- Shapes the light of an ophthalmoscope: a lens of 21 mm focal length images this piece on the retina, so every burr or speck shows.
- It lies in a dial's cup, 15.5 mm across, round a 4.6 mm hub. A 1.2 mm pip on the floor, 6.3 mm from the centre, keys it.
- Six stations, 60 degrees apart, on a 6 mm radius, each over a 3.2 mm port. The pip lies midway between the first and the last.
- In order from the pip, anticlockwise from above: fixation glass, large spot, medium spot, small spot, blue glass, slit.
- Wanted on the retina: spots of about 2, 1.5 and 0.7 mm, and a slit 0.4 mm wide. Both glasses get the large size. Take 17 mm as the eye's focal length.
- No load; dry and warm. 50,000 a year.

The retinal image is 17 / 21 = 0.81 of the opening's size. Spots of 2.6, 1.8 and 0.9 mm therefore give 2.1, 1.5 and 0.7 mm, and a 0.5 mm slit gives 0.4 mm. The slit is 2.6 mm long and lies radially.

Edges this visible call for thin metal, so I stamp the mask from 0.2 mm stainless steel. All openings and both locating holes are punched at one station, which keeps them in line. It isn't tumbled, because that would round the edges, and it is blackened against halos.

The disc is 15.3 mm across. That leaves 0.35 mm of metal outside the large openings, or 1.75 thicknesses, enough to punch cleanly. The holes for the hub and for the pip at 6.3 mm are only 0.05 mm over size, since they centre each pattern in the beam.

With that pip alone, the mask also seats upside down: turned over about the line through hub and pip, it still fits both. The medium and small spots then change places, and the slit lies over the fixation glass. So the mask has a 1.5 mm hole for a second pip, 4 mm from the centre and midway between the large and medium spots. I ask the dial's designer for this pip on the floor, 1.2 mm across and 0.6 mm high. If the mask is turned over, solid metal lands on it. It must not lie 6.3 mm out like the first, or the two pips could trade holes and the mask would still seat upside down. That hole is loose because it only tells the faces apart.

The part in CadQuery (millimetres):

```python
"""Aperture mask."""

import math

import cadquery as cq

PLAY = 0.2
CLOSE = 0.05
DIAL_Y = -6
CUP_D = 15.5
DIAL_HUB_D = 4.6
STOPS = 6
MASK_PIP, MASK_PIP_D = (6.3, 0), 1.2
FACE_PIP, FACE_HOLE_D = (-2, 3.46), 1.5  # second pip, 4 mm out; it keeps the mask from seating upside down
MASK_T, SPOTS, SLIT = 0.2, {0: 2.6, 1: 1.8, 2: 0.9, 3: 2.6, 5: 2.6}, (2.6, 0.5)  # station: diameter
SLIT_AT = 4


def stations():
    """Centres of the openings, anticlockwise from the large spot, which is station 0."""
    angles = [math.radians(90 + 360 * k / STOPS) for k in range(STOPS)]
    return [(-DIAL_Y * math.cos(a), -DIAL_Y * math.sin(a)) for a in angles]


mask = (
    cq.Workplane("XY")
    .circle((CUP_D - PLAY) / 2)
    .circle((DIAL_HUB_D + CLOSE) / 2)
    .moveTo(*MASK_PIP)
    .circle((MASK_PIP_D + CLOSE) / 2)
    .moveTo(*FACE_PIP)
    .circle(FACE_HOLE_D / 2)
)
for k, d in SPOTS.items():
    mask = mask.moveTo(*stations()[k]).circle(d / 2)
mask = (
    mask.moveTo(*stations()[SLIT_AT])
    .slot2D(*SLIT, angle=90 + 360 * SLIT_AT / STOPS)
    .extrude(MASK_T)
)

result = mask
```
